Three flat cables cross a robot's tilting wrist as a coil that winds and unwinds over 260°; this part turns with the wrist and holds the coil's inner end. Distances run left from the wrist centre. The wrist has a 44 mm seat from 31 to 38.5 mm, which a tool can reach only from the side, radially: a 3.4 mm hole at 34.5 mm runs in through a rib of the wrist, where a screw's head bears 12 mm outside the seat. From there the part passes through a fixed pivot of 29 mm bore, out to a pocket whose cover lies at 77.8. The coil is centred at 70.5 mm. Each cable is 1.7 mm thick and up to 10.2 mm wide, and must continue through the middle into the wrist. The joint gets warm in use. Make 400 a year.

Cables rub on this part and it turns close inside a fixed bore, so I choose acetal, which slides well and turns cleanly. The 28 mm hub clears the pivot by 0.5 mm all round when centred, and still by 0.35 mm on the side to which the collar's screw draws it.

A slot 5 mm wide and 11.5 long takes the three cables, which together measure 5.1 mm and are lightly gripped. It curls round a lip of 6 mm radius into the 16 mm bore, so the cables enter in a bend and not over an edge. The slot's tips are rounded 1 mm.

A collar of 43.7 mm sits in the wrist's seat. The 0.3 mm of play lets the plastic swell when warm without jamming. That play can't hold the part, so a radial M3 thread in the collar takes one screw from the side. It sets the slot's angle, turns the spool and keeps it in.

CAD program (build123d, mm):

```python
"""Cable spool. It turns with the wrist, and its slot grips the inner end of the ribbons' coil.
z runs to the right from the wrist centre, so distances to the left are negative here."""

import math
from dataclasses import dataclass
from build123d import *

PITCH = {3: 0.5, 4: 0.7, 5: 0.8, 6: 1, 8: 1.25, 10: 1.5, 12: 1.75}
LEAD = 0.6  # lead-in chamfer of seats and spigots


@dataclass(frozen=True)
class Bolts:
    """Cap screws along z at the spots: their thread starts at the level "face", and their heads bear "grip" further on, toward "way"."""
    d: int
    length: int
    spots: tuple
    face: float
    grip: float
    way: int = 1
    through: float = 0  # thickness of a wall that is tapped right through

    @property
    def head(self):
        return self.face + self.way * self.grip

    @property
    def depth(self):
        return self.through or self.length - self.grip + math.ceil(1.5 * PITCH[self.d])

    @property
    def drilled(self):
        return self.through or self.depth + 2 * PITCH[self.d]


SPOOL_D = 28
SPOOL_BORE = 16
SPOOL_SEAT = 44
SPOOL_PLAY = 0.3
SPOOL_COLLAR = (-38, -31)
SPOOL_END = -76.5
SPOOL_SLOT = 5
SPOOL_SLOT_END = -65
SPOOL_LIP = 6
SPOOL_TIP = 1
SPOOL_BOLTS = Bolts(3, 20, ((0, 0),), SPOOL_SEAT / 2, 12)  # it stands radially in a rib of the wrist, and both keys and holds the spool
CUT = Mode.SUBTRACT
UP = (Align.CENTER, Align.CENTER, Align.MIN)


def discs(d, a, b, spots=((0, 0),), on=Plane.XY, mode=Mode.ADD):
    """Cylinders from level a to level b of a plane."""
    with Locations(*[Location(on) * Pos(x, y, min(a, b)) for x, y in spots]):
        Cylinder(d / 2, abs(b - a), align=UP, mode=mode)


def lay(sketch, level=0, on=Plane.XY):
    return sketch.moved(Location(on) * Pos(0, 0, level))


def prism(sketch, a, b, on=Plane.XY, taper=0, mode=Mode.ADD):
    """A sketch extruded from level a to level b; it narrows toward b."""
    extrude(lay(sketch, a, on), amount=abs(b - a), dir=on.z_dir * math.copysign(1, b - a), taper=taper, mode=mode)


def outline(points):
    """A polygon; a third number rounds that corner."""
    with BuildSketch() as sketch:
        corners = [p[:2] for p in points]
        if sum(a[0] * b[1] - a[1] * b[0] for a, b in zip(corners, corners[1:] + corners[:1])) < 0:
            corners.reverse()
        Polygon(*corners, align=None)
        for x, y, radius in (p for p in points if len(p) > 2):
            fillet(sketch.vertices().sort_by_distance((x, y, 0))[0], radius)
    return sketch.sketch


def spin(section, on=Plane.XY, mode=Mode.ADD):
    """A section of (radius, level) points, revolved about the plane's normal."""
    revolve(outline(section).moved(Location(on) * Location(Plane.XZ)), Axis(on.origin, on.z_dir), mode=mode)


def broken(section, lead=LEAD):
    """The section with a chamfer on each outside corner; the third number of a point is its own chamfer."""
    turn = lambda a, b, c: (b[0] - a[0]) * (c[1] - b[1]) - (b[1] - a[1]) * (c[0] - b[0])
    trios = list(zip(section[-1:] + section[:-1], section, section[1:] + section[:1]))
    sense, points = sum(a[0] * b[1] - a[1] * b[0] for a, b, _ in trios), []
    for a, b, c in trios:
        size = b[2] if len(b) > 2 else lead
        if b[0] and size and turn(a, b, c) * sense > 0:
            points += [tuple(b[k] + (p[k] - b[k]) * size / math.dist(p[:2], b[:2]) for k in (0, 1)) for p in (a, c)]
        else:
            points.append(b[:2])
    return points


def threads(bolts, on=Plane.XY):
    discs(bolts.d, bolts.face, bolts.face - bolts.way * bolts.depth, bolts.spots, on, CUT)
    if not bolts.through:
        discs(bolts.d - PITCH[bolts.d], bolts.face, bolts.face - bolts.way * bolts.drilled, bolts.spots, on, CUT)


def radial(angle, level, on=Plane.XY):
    """A plane whose normal points away from the axis of "on"."""
    return Plane(Location(on) * Rot(Z=angle) * Pos(Z=level) * Location(Plane.YZ))


SPOOL = broken([(SPOOL_BORE / 2, SPOOL_END), (SPOOL_D / 2, SPOOL_END), (SPOOL_D / 2, SPOOL_COLLAR[0]), *[((SPOOL_SEAT - SPOOL_PLAY) / 2, level) for level in SPOOL_COLLAR], (SPOOL_BORE / 2, SPOOL_COLLAR[1], 2)])


def spool_hub():
    """The hub where the ribbons pass it: their slot curls round a lip that runs smoothly into the rim."""
    lip = (SPOOL_D / 2 - SPOOL_LIP, 0)
    with BuildSketch() as slot, Locations(lip):
        Circle(SPOOL_LIP + SPOOL_SLOT)
        Circle(SPOOL_LIP, mode=CUT)
        Rectangle(SPOOL_D, SPOOL_D, align=(Align.CENTER, Align.MIN), mode=CUT)
    with BuildSketch() as hub:
        Circle(SPOOL_D / 2)
        Circle(SPOOL_BORE / 2, mode=CUT)
        add(slot.sketch, mode=CUT)
        fillet([v for v in hub.vertices() if v.Y < -1], SPOOL_TIP)
    return hub.sketch


def pierced(sketch, *cuts):
    """A blank less round holes, given as (diameter, spots), and less other sketches."""
    with BuildSketch() as blank:
        add(sketch)
        for cut in cuts:
            if isinstance(cut, tuple):
                with Locations(*cut[1]):
                    Circle(cut[0] / 2, mode=CUT)
            else:
                add(cut, mode=CUT)
    return blank.sketch


def circle(d):
    with BuildSketch() as sketch:
        Circle(d / 2)
    return sketch.sketch


with BuildPart() as part:
    spin(SPOOL)
    prism(pierced(circle(SPOOL_SEAT), spool_hub()), SPOOL_END, SPOOL_SLOT_END, mode=CUT)
    threads(SPOOL_BOLTS, radial(0, sum(SPOOL_COLLAR) / 2))

result = part.part
```
